Fixed part of a drone's outrunner motor. Heights count from the plate it stands on.

- Plate: 3 mm thick, with four M4 x 12 screws from below on a 25 mm square.
- Stator: bore 25 mm, outside 60 mm, bonded on between heights 22 and 37. Its coils reach 3.5 mm lower and need cooling air.
- Three 2.5 mm phase leads leave downward, in a sleeve for a 9 mm hole, 27.5 mm from the axis.
- Shaft: 8 mm, in two 698 bearings (19 x 6 mm). One is flush with the plate, the other with height 37. A clip below the lower bearing pulls its inner ring upward.
- Rotating magnet ring: 70 mm outside, lower edge at height 19.
- Thrust 64 N upward, torque 1.7 N m, up to 5,500 rpm.
- Outdoors, in paint mist.
- 80 a year.

Thrust arrives at the lower bearing and pushes it upward, so that seat needs a shoulder above it. Between the two bearing seats the bore narrows to 16.5 mm, which gives each a 1.25 mm step. No glue carries the 64 N.

The part is round and its seats must line up. I turn it from 6061 and mill the vents and threads. The tower is 24.96 mm outside, for a bonded stator. Over that 15 mm of height, 1.7 N m loads the adhesive with only 0.12 MPa. Some 3 mm of wall remains round the bearings.

A 44 mm foot spreads the load on the plate and flares to a 70 mm rim, as wide as the magnet ring. The rim stops at height 18, 1 mm below the turning ring. Inside it a dish leaves 6 mm under the coils for air and leads.

Eight 9 mm vents let air in, and one of them takes the lead sleeve. The floor is 12.5 mm thick at the M4 threads, so the screws engage 9 mm.

The model, in CadQuery:

```python
"""Motor base."""

import cadquery as cq

BOND_PLAY = 0.04
MOTOR_D, MOTOR_SQUARE = 70, 25  # four M4 on the usual 25 mm square
BASE_FOOT_D, BASE_RIM_Z, BASE_DISH_Z, BASE_DISH_D, BASE_COLLAR_D = 44, 18, 12.5, 66, 28
BASE_VENT_D, BASE_VENT_R, BASE_VENTS = 9, 27.5, 8
STATOR_BORE = 25
STATOR_Z = 22
STATOR_H = 15
TOWER_TOP = STATOR_Z + STATOR_H
BEARING_D = 19
BEARING_W = 6
TOWER_BORE = 16.5
BASE_OUTSIDE = [(BASE_FOOT_D - 1, 0), (BASE_FOOT_D, 0.5), (BASE_FOOT_D, 4), (MOTOR_D, 11), (MOTOR_D, BASE_RIM_Z), (BASE_COLLAR_D, BASE_RIM_Z),
                (BASE_COLLAR_D, STATOR_Z), (STATOR_BORE - BOND_PLAY, STATOR_Z), (STATOR_BORE - BOND_PLAY, TOWER_TOP - 0.5), (STATOR_BORE - 1, TOWER_TOP)]
BEARING_SEAT_D = BEARING_D - 0.01  # M7
BASE_INSIDE = [(BEARING_SEAT_D + 0.6, 0), (BEARING_SEAT_D, 0.3), (BEARING_SEAT_D, BEARING_W), (TOWER_BORE, BEARING_W), (TOWER_BORE, TOWER_TOP - BEARING_W),
               (BEARING_SEAT_D, TOWER_TOP - BEARING_W), (BEARING_SEAT_D, TOWER_TOP - 0.3), (BEARING_SEAT_D + 0.6, TOWER_TOP)]


def make_motor_base():
    section = [(d / 2, z) for d, z in BASE_OUTSIDE + BASE_INSIDE[::-1]]
    dish = (
        cq.Workplane("XY", origin=(0, 0, BASE_DISH_Z))
        .circle(BASE_DISH_D / 2)
        .circle(BASE_COLLAR_D / 2)
        .extrude(BASE_RIM_Z - BASE_DISH_Z)
    )
    return (
        cq.Workplane("XZ")
        .polyline(section)
        .close()
        .revolve(360, (0, 0, 0), (0, 1, 0))
        .cut(dish)
        .faces(">Z")
        .workplane(origin=(0, 0, 0))
        .polarArray(BASE_VENT_R, 0, 360, BASE_VENTS)
        .hole(BASE_VENT_D)
        .faces(">Z")
        .workplane(origin=(0, 0, 0))
        .rarray(MOTOR_SQUARE, MOTOR_SQUARE, 2, 2)
        .hole(4)
    )


result = make_motor_base()
```
